A satellite's equipment platform is threaded over a central tube and needs a seat on it.
- Tube: 180 mm outside, 1.5 mm wall, drawn aluminium, upright. It must not be drilled here.
- Platform: a honeycomb sandwich with a 1 mm laminate skin underneath and a hole of 180.8 mm. Its underside is the datum, and the seat must lie below it.
- Cable holes through the platform begin 130 mm from the axis and stay open.
- Load: take the whole satellite, 40 kg at 3 g, or 1.2 kN along the tube.
- Vacuum, no service once assembled.
- Yearly need: two.

Since the tube may not be drilled, glue has to carry the load, and the part's job is to give it area on two surfaces at right angles. An L-shaped ring does that.

A sleeve 18 mm long grips the tube, with a 0.12 mm glue line a side to suit drawn tube. Its bond is about π x 180 x 17.5 = 9,900 mm², so 1.2 kN makes only 0.12 MPa of shear. A 3 mm flange reaches out to 112 mm radius and gives the thin skin some 13,700 mm² to sit on. It stops 18 mm short of the cable holes.

The sleeve's wall is 2.5 mm. The ring is turned from 6061-T6 tube, parted off and faced. A small chamfer at the lower edge of the bore leads it onto the tube.

The model, in build123d:

```python
"""Deck collar."""

from build123d import *

LEAD_IN = 0.5
TUBE_PLAY = 0.12  # glue line a side on drawn tube; each seat is turned to suit its own tube
TUBE_R = 90
COLLAR_R, COLLAR_T, COLLAR_H = 112, 3, 18


def profile(points, plane=Plane.XZ):
    """A closed outline; a third number rounds that corner."""
    with BuildSketch(plane) as outline:
        Polygon(*[p[:2] for p in points], align=None)
        for x, y, radius in (p for p in points if len(p) == 3):
            fillet(outline.vertices().sort_by_distance((x, y, 0))[0], radius)
    return outline.sketch


def turned(points):
    with BuildPart() as piece:
        revolve(profile(points), Axis.Z)
    return piece.part


r = TUBE_R + TUBE_PLAY

result = turned([(r, 0), (COLLAR_R, 0), (COLLAR_R, -COLLAR_T), (r + 2.5, -COLLAR_T), (r + 2.5, -COLLAR_H), (r + LEAD_IN, -COLLAR_H), (r, LEAD_IN - COLLAR_H)])
```
